- Joins motor, brake, encoder and gear input in a robot's elbow drive. It turns at up to 3,030 rpm with about 3 N m at peak.
- Datum: z = 0 is the reducer's rear face; the output lies toward −z.
- Ball bearings 30 × 42 × 7 at z −41 to −34 and 34 to 41; the rear one locates the shaft.
- Wave generator: bore Ø32 at z −30 to −24, with six M3 screws from the front on Ø38.5. It needs run-out near 0.03 mm.
- Grease seal for Ø45 at z 0 to 4.
- Magnet ring: bore Ø43, z 10.5 to 28.5.
- Brake hub: bore Ø29.5 with flats 28 apart, z 41 to 56.5; 2 N m.
- Encoder ring: bore Ø29.5, z 56.5 to 63, two opposed set screws.
- A Ø20 tube with wires stands still or turns slowly through the middle.
- 500 a year.

Everything on this shaft must run true to one axis, so it is one piece, turned and drilled from 42CrMo4 bar. The two journals, the Ø32 pilot and the Ø45 seal land are then ground. The land is hardened against the lip.

The diameters step down from the land toward both ends, so each neighbour slides on from its own side. The land's rear edge at z = 10.5 is the magnets' stop. Their seat is Ø42.95, which leaves 0.05 mm for adhesive. The six M3 threads enter the land's front face.

A Ø25 bore clears the wire tube by 2.5 mm all round and leaves 2.5 mm of wall at the journals. Reliefs 1 mm wide and 0.25 mm deep let the wheel run out at the bearing shoulders. The ground Ø32 pilot has the same relief where it meets the land's front face, at z −25 to −24. Without it, the wheel would leave a rounded corner that can hold the wave generator off its seat.

The two flats run from z = 41 to the end. They drive the brake and also give the encoder's set screws a flat to bear on. The wall there is 1.5 mm, but it carries only the brake's 2 N m.

The part in OpenSCAD (millimetres):

```openscad
// Medium rotor shaft.

$fn = 96;
eps = 0.5;

BOND = 0.05;
RING_PRESS = 0.012;
// on the diameter: the turned tail in the brake's hub and the encoder ring; the ground pilot in the wave generator
PILOT_PLAY = 0.03;
HUB_PLAY = 0.01;
LEAD_IN = 0.5;  // chamfer of bores and spigots
TURNING_GAP = 0.5;  // between two links
RELIEF_W = 1;  // at ground shoulders
RELIEF_DEEP = 0.25;
PITCH = 0.5;
WEB = 4;
END_PLATE = 4;
END_SPIGOT = 2;
RING_T = 2;
RING_HUB = 4.5;

journal = 30;
bearing_w = 7;
shaft_bore = 25;
seal = 45;
hub = 32;
hub_t = 6;
hub_pcd = 38.5;
hub_screw = [3, 12];
hub_screws = 6;
flats = 28;
length = 34;
stack = 18;
overhang = 5.5;
rotor_bore = 43;
brake_l = 15;

// levels of the stack
tail = journal - 0.5;
face = -length;
hub_z = face + 4;
stack_z = WEB + 1 + overhang;
rim_z = stack_z + stack + overhang + END_SPIGOT + 1;
deck_z = rim_z + END_PLATE;
bearing_z = deck_z - bearing_w;
brake_hub = brake_l + TURNING_GAP;
ring_z = deck_z + brake_hub + RING_HUB + RING_T;

// radius and z of the turned outline, with the reliefs at the bearing shoulders and at the wave generator's seat
module rotor_shaft_outline() {
    bore_r = shaft_bore / 2;
    journal_r = (journal + RING_PRESS) / 2;
    hub_r = (hub - HUB_PLAY) / 2;
    seal_r = seal / 2;
    seat_r = (rotor_bore - BOND) / 2;
    step_r = journal / 2 + 1;
    tail_r = (tail - PILOT_PLAY) / 2;
    journal_relief = journal / 2 - RELIEF_DEEP;
    hub_relief = hub / 2 - RELIEF_DEEP;
    start = face - bearing_w;
    seat_z = hub_z + hub_t;
    rotor_end = stack_z + stack + 0.5;
    edge = 0.3;
    journal_edge = 0.4;

    polygon([
        [bore_r, start + edge], [bore_r + edge, start],
        [journal_r - journal_edge, start], [journal_r, start + journal_edge],
        [journal_r, face - RELIEF_W], [journal_relief, face - RELIEF_W], [journal_relief, face],
        [hub_r, face],
        [hub_r, seat_z - RELIEF_W], [hub_relief, seat_z - RELIEF_W], [hub_relief, seat_z],
        [seal_r - LEAD_IN, seat_z], [seal_r, seat_z + LEAD_IN],
        [seal_r, stack_z], [seat_r, stack_z],
        [seat_r, rotor_end - LEAD_IN], [seat_r - LEAD_IN, rotor_end],
        [step_r, rotor_end], [step_r, bearing_z],
        [journal_relief, bearing_z], [journal_relief, bearing_z + RELIEF_W], [journal_r, bearing_z + RELIEF_W],
        [journal_r, deck_z - LEAD_IN], [tail_r, deck_z],
        [tail_r, ring_z - edge], [tail_r - edge, ring_z],
        [bore_r + edge, ring_z], [bore_r, ring_z - edge]
    ]);
}

// A blind tapped hole up from z = 0, with the tap drill's end past the thread.
module tapped(d, depth) {
    translate([0, 0, -eps])
        cylinder(d = d, h = depth + eps);
    cylinder(d = d - PITCH, h = depth + 2 * PITCH);
}

module rotor_shaft_holes() {
    for (k = [0 : hub_screws - 1])
        rotate([0, 0, 360 * k / hub_screws])
            translate([hub_pcd / 2, 0, hub_z + hub_t])
                tapped(hub_screw[0], hub_screw[1] - hub_t + 1);
}

difference() {
    rotate_extrude()
        rotor_shaft_outline();

    // two flats drive the brake's hub
    for (side = [-1, 1])
        translate([-tail / 2, side * (flats / 2 + 2) - 2, deck_z])
            cube([tail, 4, ring_z - deck_z + eps]);

    rotor_shaft_holes();
}
```
